A robot's balancing spring pivots on an overhung 40 mm pin. Something at the pin's free end must clamp the inner ring of its spherical bearing. Measure outward from that ring's face.

The face is a flat ring, 40 inside and 45 outside. The pin stops 0.5 short of it and has an M10 thread in its end. The bearing's outer part tilts by up to 2° and must not be touched: its outer ring ends 3 below the face, and a cap with a 56 mm bore surrounds your part up to 22 above it.

The spring's 32 kN acts across the pin; friction in the bearing can push about 3 kN along it. The screw is tightened to 20 N m, roughly 10 kN, and secured with threadlocker. Mist may get in. 300 pieces a year.

The pin stops short of the ring, so this washer bridges a 40 mm hole and bends under the screw. A thin one would dish, so it is 7 thick, turned from C45 bar.

At 10 kN each half carries 5 kN on a lever of about 9 mm. Across the 11 mm hole that gives 46 N m over 34 × 7² / 6, about 165 MPa on average. This fits C45, but the torque must be kept: the full preload of a class 12.9 screw, some 45 kN, would bend the washer onto the pin.

A step 45 across and 2 high bears on the ring's face alone. Above it the rim is 50, which starts 5 mm from the outer ring and leaves 3 mm all round in the cap, so tilting never touches it. The 11 mm hole clears the screw. Behind the cap, oiled blackening is enough against rust.

The model, in FreeCAD:

```python
"""Pin washer."""

import FreeCAD as App
import Part
from FreeCAD import Vector

CLEARANCE = {3: 3.4, 4: 4.5, 5: 5.5, 6: 6.6, 8: 9, 10: 11, 12: 13.5, 20: 22}
EDGE = 0.5  # chamfer on turned corners

BALL_FACE = 45
(face, step), (rim, end) = (BALL_FACE / 2, 2), (50 / 2, 7)  # radius, the z where each ends
bore = CLEARANCE[10] / 2

# The corners (radius, z), with every outer corner chamfered
outside = [
    (face - EDGE, 0),
    (face, EDGE),
    (face, step),
    (rim - EDGE, step),
    (rim, step + EDGE),
    (rim, end - EDGE),
    (rim - EDGE, end),
]
inside = [
    (bore + EDGE, 0),
    (bore, EDGE),
    (bore, end - EDGE),
    (bore + EDGE, end),
]

points = [Vector(radius, 0, z) for radius, z in outside + inside[::-1]]
profile = Part.Face(Part.makePolygon(points + points[:1]))

result = profile.revolve(Vector(0, 0, 0), Vector(0, 0, 1), 360)
Part.show(result)
```
